This plate forms the underside of a crop drone's nose frame and joins both front arm stubs to the side rails. Datum: craft centreline, x to the right, y forward.

- Dowel ends, 5.92 mm across and 1.8 mm long: (139.9, 282.7), (198.7, 299.4), (-155, 264), (-183.6, 318), (±155, 180), (±155, 200).
- M4 frame bolts: (155, 264), (183.6, 318), (-139.9, 282.7), (-198.7, 299.4), (±155, 220), (±92, 189), (±53, 376).
- M4 bolts for pump and camera brackets: (±84, 265), (±116, 265), (±20, 341).
- Cable grommets for 20 mm holes in a 2 mm panel: (±100, 222), (±50, 345).

Each stub puts 2.9 kN into the plate in its plane, shared by its two dowels. A canopy 1.8 mm thick surrounds it, with outer corners at (±180, 222), (±243, 299), (±130, 376) and (±92, 390). Leave 3 mm inside it for a seal. Spray mist; 400 a year.

The plate works in its own plane, so thin sheet is enough if the dowel holes hold. Each dowel brings about 1.45 kN. On 5.92 mm diameter and the 1.5 mm of its end behind the lead-in, that is 163 MPa of bearing pressure, which 6061-T6 carries. The sheet is 2 mm thick, which covers the dowel ends and suits the grommets.

Laser cutting makes outline and holes in one step without a tool, right for 400 a year. The eight dowel holes are then reamed to 6 mm H7 in one set-up, because they set the arms' position and must share the load. The bolt holes stay at 4.5 mm clearance.

The outline follows the canopy, with more than 3 mm left for the seal. The middle stays closed. A window of 100 × 96 mm with 20 mm corners would fit there, away from the stubs' dowels, and save 50 g. But nothing would cover it, and spray mist would enter the nose behind the seal through 93 cm² of open plate. Anodising protects the plate from the mist.

The part in CadQuery (millimetres):

```python
"""Nose belly plate."""

import cadquery as cq

CLEAR_M4 = 4.5
BOX = 40
PLATE_T = 2
RAIL_X = 155
RAIL_OUT = RAIL_X + BOX / 2
CROSS_BOLT_X = 92
CROSS_FRONT_Y = 189
NOSE_RAIL_BOLTS = (180, 200)
DOWEL_TIP_D = 6
NOSE_PLATE = [(141, 179, 10), (156, 164, 5), (RAIL_OUT, 164, 5), (RAIL_OUT, 224, 60), (234, 298, 18), (128, 371, 16), (96, 382, 20)]
GROMMETS, GROMMET_D = [(100, 222), (50, 345)], 20
NOSE_POSTS = [(53, 376)]
FRONT_KNUCKLE = (331, 422)
FRONT_ANGLE = 39
FRONT_STUB_BOLTS, STUB_BOLT_Y = (-236.2, -180), 12  # from the knuckle
SKID_Y = -8
LEG_SPAN = 250
LEG_BOLT = 22
BRACKET_T = 3
PUMP_X = 100
PUMP_PLATE_Y = 247
PUMP_HANGER_X = 16
HANGER_HOLE = 18
CAMERA_Y = 326
CAMERA_SCREW_X = 20


def both_sides(points):
    """The points and their mirror images across x = 0."""
    return [(side * p[0], *p[1:]) for p in points for side in (1, -1)]


def whole(half):
    """A closed outline from its right half."""
    return [*half, *[(-p[0], *p[1:]) for p in reversed(half) if p[0]]]


def arm_place(knuckle, angle, side):
    return cq.Location((side * knuckle[0], knuckle[1], 0), (0, 0, 1), angle if side > 0 else 180 - angle)


def spot(place, *point):
    return (place * cq.Location(point)).toTuple()[0]


KNUCKLES = [arm_place(FRONT_KNUCKLE, FRONT_ANGLE, side) for side in (1, -1)]
LEG_Y = (SKID_Y + LEG_SPAN, SKID_Y - LEG_SPAN)


def stub_bolts(knuckle, along):
    return [(round(p[0], 2), round(p[1], 2)) for x in along for y in (-STUB_BOLT_Y, STUB_BOLT_Y) for p in [spot(knuckle, x, y, 0)]]


STUB_ROOTS = [stub_bolts(knuckle, FRONT_STUB_BOLTS) for knuckle in KNUCKLES]
LEG_RAIL_BOLTS = (LEG_Y[0] - LEG_BOLT, LEG_Y[1] + LEG_BOLT, LEG_Y[1] - LEG_BOLT)  # y of bolts that hold the landing legs' sockets; each front socket's other bolt is one of the stub's, at y = 264
PLAIN, DOWELLED = slice(0, 4, 3), slice(1, 3)  # the two diagonals of a stub's four bolts
PLAIN_ROOTS, DOWELLED_ROOTS = [[at for root in STUB_ROOTS for at in root[diagonal]] for diagonal in (PLAIN, DOWELLED)]
NOSE_DOWELS = DOWELLED_ROOTS + both_sides([(RAIL_X, y) for y in NOSE_RAIL_BOLTS])
NOSE_BOLTS = PLAIN_ROOTS + both_sides([(RAIL_X, LEG_RAIL_BOLTS[0]), (CROSS_BOLT_X, CROSS_FRONT_Y), *NOSE_POSTS])
BRACKET_BOLTS = both_sides([(PUMP_X - PUMP_HANGER_X, PUMP_PLATE_Y + HANGER_HOLE), (PUMP_X + PUMP_HANGER_X, PUMP_PLATE_Y + HANGER_HOLE), (CAMERA_SCREW_X, CAMERA_Y - BRACKET_T + HANGER_HOLE)])


def make_nose_deck():
    corners = whole(NOSE_PLATE)
    plate = cq.Workplane("XY").polyline([c[:2] for c in corners]).close().extrude(PLATE_T)
    for x, y, radius in corners:
        plate = plate.edges(cq.selectors.NearestToPointSelector((x, y, PLATE_T / 2))).fillet(radius)
    return (
        plate.faces(">Z").workplane(origin=(0, 0, PLATE_T))
        .pushPoints(NOSE_BOLTS).hole(CLEAR_M4)
        .faces(">Z").workplane(origin=(0, 0, PLATE_T))
        .pushPoints(NOSE_DOWELS).hole(DOWEL_TIP_D)
        .faces(">Z").workplane(origin=(0, 0, PLATE_T))
        .pushPoints(both_sides(GROMMETS)).hole(GROMMET_D)
    )


result = (
    make_nose_deck()
    .faces(">Z").workplane(origin=(0, 0, PLATE_T))
    .pushPoints(BRACKET_BOLTS).hole(CLEAR_M4)
)
```
